A steel bar in a wafer rotor keeps 25 wafers in their slots while they are upside down, but only plastic may touch them, so the bar needs a cover that can be renewed although both of the bar's ends are fixed. The bar is 9.525 mm thick, and its straight length of 131.65 mm runs from a bend to the rotor's back plate; it lies 30 mm from the spin axis, the wafers' edges are 7.05 mm from its own axis on the side toward the spin axis, and they occupy 3 to 117 mm from the bend. Between cover and wafers 0.6 to 1.9 mm must remain, at up to 2,400 rpm, in deionized water and in nitrogen at 100 °C, with no glue or loose parts, for 300 rotors a year.

As the bar can't be taken out, the cover is a tube slit from end to end, which springs on from the side. PTFE is flexible enough for this, and stands the water and the 100 °C gas. It is cut from tube of 11.1 mm outside and 9.3 mm bore.

The bore is 0.2 mm smaller than the bar, so the sleeve grips without glue. Its 0.9 mm wall leaves the wafers 7.05 - 4.76 - 0.9 = 1.4 mm.

The 1.6 mm slit faces away from the spin axis. The wafers then see only closed wall, and that same wall holds the sleeve on: at 2,400 rpm its 8 g pull outward with 0.008 kg x 0.03 m x (251/s)² = 15 N. With the slit on the inner side, this pull would work to draw the sleeve off the bar.

At 130 mm long it has 1.65 mm of play between bend and plate at 20 °C, and covers the whole row of wafers wherever it lies in that play. The hot gas needs this much: up to 100 °C the PTFE grows by 130 mm x 80 K x 0.000125/K = 1.3 mm and the steel bar by only 0.2 mm, which leaves 0.5 mm of play. With only 0.5 mm at 20 °C, the hot sleeve would be 0.6 mm too long and push itself onto the bend.

The model, in OpenSCAD:

```openscad
// Bar sleeve. A slit tube that springs over the polished bar, so that the wafers never meet steel. The bar's bend and the rotor's back locate its ends.

$fn = 96;

rotor_front = 25;
rotor_ring_t = 6.35;
rotor_back = 173;
bar_bend = 10;
sleeve_d = 11.1;
sleeve_bore = 9.3;  // its free bore grips the bar
sleeve_slit = 1.6;
sleeve_play = 1.65;  // at 100 C the sleeve outgrows the bar by 1.1
bar_front = rotor_front + rotor_ring_t;
sleeve_l = rotor_back - bar_front - bar_bend - sleeve_play;

module tube() {
    linear_extrude(sleeve_l)
        difference() {
            circle(d = sleeve_d);
            circle(d = sleeve_bore);
            translate([-sleeve_slit / 2, 0])
                square([sleeve_slit, sleeve_d]);
        }
}

tube();
```
